- Base plate of a 500 g six-legged walking robot, indoors; 300 a year.
- Datum: centre of the rocking leg, x across, +y to the tail, mm; the plate runs from y −68 to 83.8.
- M3 pillars: (±28, −62.5), (±41.5, ±21), (±29.5, 80). M3 leg pivots: (±36, −62.5). Each corner leg pushes up with 1.6 N.
- Hip servos, 12.2 × 22.6, centred (±37.5, 57.1); M2 screws 14 fore and aft.
- Controller, M3: (−24.1, 62.5), (−19, 10.5), (8.9, 10.5).
- M2: battery (±14, −30.7); switch (−14.5, 72), (3.5, 72).
- Rocking leg, 12 thick, centred on y = 0: sweeps x ±7.6, and passes through again beyond ±28.
- Tenons 20 × 4.75–5.25 at y 0 and −17.8; 2.2 screws at x ±14.
- Servo flange 12.2 × 2.5 at y −21.6; its M2 screw spans y −24.4 to −10.8.
- Sensor board 45 × 1.6 at y −46.7; tabs 6 long, 2.8–3.2 thick, at (±18.5, −39.5).
- Cable tie at (19, 22), 8 wide.

Every interface is a hole or slot through a flat plate, so one laser pass in 3 mm cast acrylic makes it all, with no second setup to misplace a hip.

The rocking leg decides the middle. A 17 × 13.4 mm window leaves 0.9 mm beside its sweep and 0.7 mm at each face. The plate narrows to 26 mm each side of centre, so the leg's outer parts drop past it at 28 mm.

That waist is the weakest section. Of its 52 mm, the 20.2 mm mortise and two 2.3 mm holes leave 27 mm. A 1.6 N leg load 62.5 mm away gives 100 / (27 × 3² / 6) = 2.5 MPa, which is low for acrylic.

Mortises are 5.4 mm wide for the thickest tenon and 3.4 mm for the tabs. The servo cut-outs have 0.2 mm a side. A 6 × 14.6 mm opening gives the flange screw and its nut room within the plate's thickness. Two 3.2 mm holes, 8 mm apart, take the cable tie.

The model, in CadQuery:

```python
"""Lower deck."""

import cadquery as cq

SHEET, SHEET_PLAY = 3, 0.4  # gauged on receipt, 2.8 to 3.2; a slot for the sheet is wider by the play
M3_HOLE, M2_HOLE, TAPPING_HOLE = 3.2, 2.2, 2.3
LEG_GAP = 6
SLOT_PLAY = 0.2
PCB = 1.6
REAR_HIP_X, FRONT_HIP_X, HIP_Y = 37.5, 36, 62.5
SERVO_L, SERVO_W, SERVO_NOSE = 22.6, 12.2, 5.9
SERVO_MID = SERVO_L / 2 - SERVO_NOSE
FLANGE_T, FLANGE_HOLES = 2.5, 28
ROCKER_SERVO = dict(base=18.5, lid=3.5, tower=7.4, reach=13.7, socket=3, screw=(2.5, 0.45))  # the MG90S, 32.5 to the spline's tip
HORN_GAP = 0.6
ROCKER_HALF = LEG_GAP / 2 + SHEET
FLANGE_Y = -ROCKER_HALF - HORN_GAP - ROCKER_SERVO["reach"]
BLOCK_T = 5
TENON_HALF = 10
BLOCK_SCREW_X = 14
PLATE_Y = FLANGE_Y + BLOCK_T / 2
SERVO_SLOT = SERVO_W + 0.3
DECK_HALF, DECK_CORNER = 46.5, 1.5
LOWER_WAIST = (26, -7.5, 7.5)
KEEL_WINDOW = (17, 13.4)
NOSE = [(17.5, -56.5), (29, -68), (38.5, -68), (DECK_HALF, -60), (DECK_HALF, -14)]
NOTCH_MOUTH = 39
TAIL = [(DECK_HALF, 11), (DECK_HALF, 72), (41, 78), (36, 79), (31.5, 83.8), (27.5, 83.8), (22, 78.3)]
PILLARS = [(s * x, y) for x, y in ((28, -HIP_Y), (41.5, -21), (41.5, 21), (29.5, 80)) for s in (-1, 1)]
BLOCK_SCREWS = [(s * BLOCK_SCREW_X, y) for y in (0, PLATE_Y) for s in (-1, 1)]
SCREW_ROOM, SCREW_ROOM_Y = (6, 14.6), FLANGE_Y + 2.6  # for the flange screw and its nut
BELLY_TIE_AT, BELLY_TIE_SPAN = (19, 22), 8
BELLY_TIE_HOLES = [(BELLY_TIE_AT[0] + s * BELLY_TIE_SPAN / 2, BELLY_TIE_AT[1]) for s in (-1, 1)]
UNO_W = 53.3
UNO_REAR = 76.5


def on_uno(u, v):
    return (v - UNO_W / 2, UNO_REAR - u)


UNO_SCREWS = [on_uno(*p) for p in ((13.97, 2.54), (66.04, 7.62), (66.04, 35.56))]
SENSOR_L = 45
SENSOR_Y = -47.5
SENSOR_SLOT = PCB + 0.6  # the board stands in the lower deck, and two keepers under the top deck hook over its upper edge
KEEPER_X = 18.5
KEEPER_TAB_AT, KEEPER_TAB = 8, 6
HOLDER_Y = -30.7
HOLDER_SCREWS = [(s * 14, HOLDER_Y) for s in (-1, 1)]
SWITCH_AT = (-5.5, 73)
SWITCH_HOLES = 18
SWITCH_SCREWS = [(SWITCH_AT[0] + s * SWITCH_HOLES / 2, SWITCH_AT[1] - 1) for s in (-1, 1)]
REAR_HIPS = [(s * REAR_HIP_X, HIP_Y) for s in (-1, 1)]
FRONT_HIPS = [(s * FRONT_HIP_X, -HIP_Y) for s in (-1, 1)]
SERVO_SCREWS = [(x, y - SERVO_MID + s * FLANGE_HOLES / 2) for x, y in REAR_HIPS for s in (-1, 1)]


def both_sides(half):
    """A half outline at +x, closed by its mirror image."""
    return half + [(-x, y) for x, y in reversed(half)]


def rounded_plate(length, width):
    """A rectangle of the sheet's thickness with rounded corners."""
    return (
        cq.Workplane("XY")
        .box(length, width, SHEET, centered=(True, True, False))
        .edges("|Z")
        .fillet(DECK_CORNER)
    )


def deck_blank(waist, front, rear):
    """The deck's outline with all its corners rounded, as a plate."""
    half = [*NOSE, (NOTCH_MOUTH, front), (waist, front), (waist, rear), (NOTCH_MOUTH, rear), *TAIL]
    return cq.Workplane("XY").polyline(both_sides(half)).close().extrude(SHEET).edges("|Z").fillet(DECK_CORNER)


deck = (
    deck_blank(*LOWER_WAIST)
    .faces(">Z")
    .workplane(origin=(0, 0, SHEET))
    .pushPoints([*PILLARS, *FRONT_HIPS, *UNO_SCREWS, *BELLY_TIE_HOLES])
    .hole(M3_HOLE)
    .pushPoints(BLOCK_SCREWS)
    .hole(TAPPING_HOLE)
    .pushPoints([*SERVO_SCREWS, *HOLDER_SCREWS, *SWITCH_SCREWS])
    .hole(M2_HOLE)
    # standard micro servo cut-out
    .pushPoints([(x, y - SERVO_MID) for x, y in REAR_HIPS])
    .rect(SERVO_W + 2 * SLOT_PLAY, SERVO_L + 2 * SLOT_PLAY)
    .cutThruAll()
    # mortises of the pivot block and the servo plate
    .pushPoints([(0, 0), (0, PLATE_Y)])
    .rect(2 * TENON_HALF + SLOT_PLAY, BLOCK_T + SHEET_PLAY)
    .cutThruAll()
    # takes the rocker servo's lower flange
    .pushPoints([(0, FLANGE_Y - FLANGE_T / 2)])
    .rect(SERVO_SLOT, FLANGE_T + SHEET_PLAY)
    .cutThruAll()
    # takes the sensor's board
    .pushPoints([(0, SENSOR_Y + PCB / 2)])
    .rect(SENSOR_L + SHEET_PLAY, SENSOR_SLOT)
    .cutThruAll()
    # mortises of its keepers
    .pushPoints([(s * KEEPER_X, SENSOR_Y + KEEPER_TAB_AT) for s in (-1, 1)])
    .rect(SHEET + SHEET_PLAY, KEEPER_TAB + SLOT_PLAY)
    .cutThruAll()
    .cut(rounded_plate(*KEEL_WINDOW))
    .cut(rounded_plate(*SCREW_ROOM).translate((0, SCREW_ROOM_Y, 0)))
)

result = deck
```
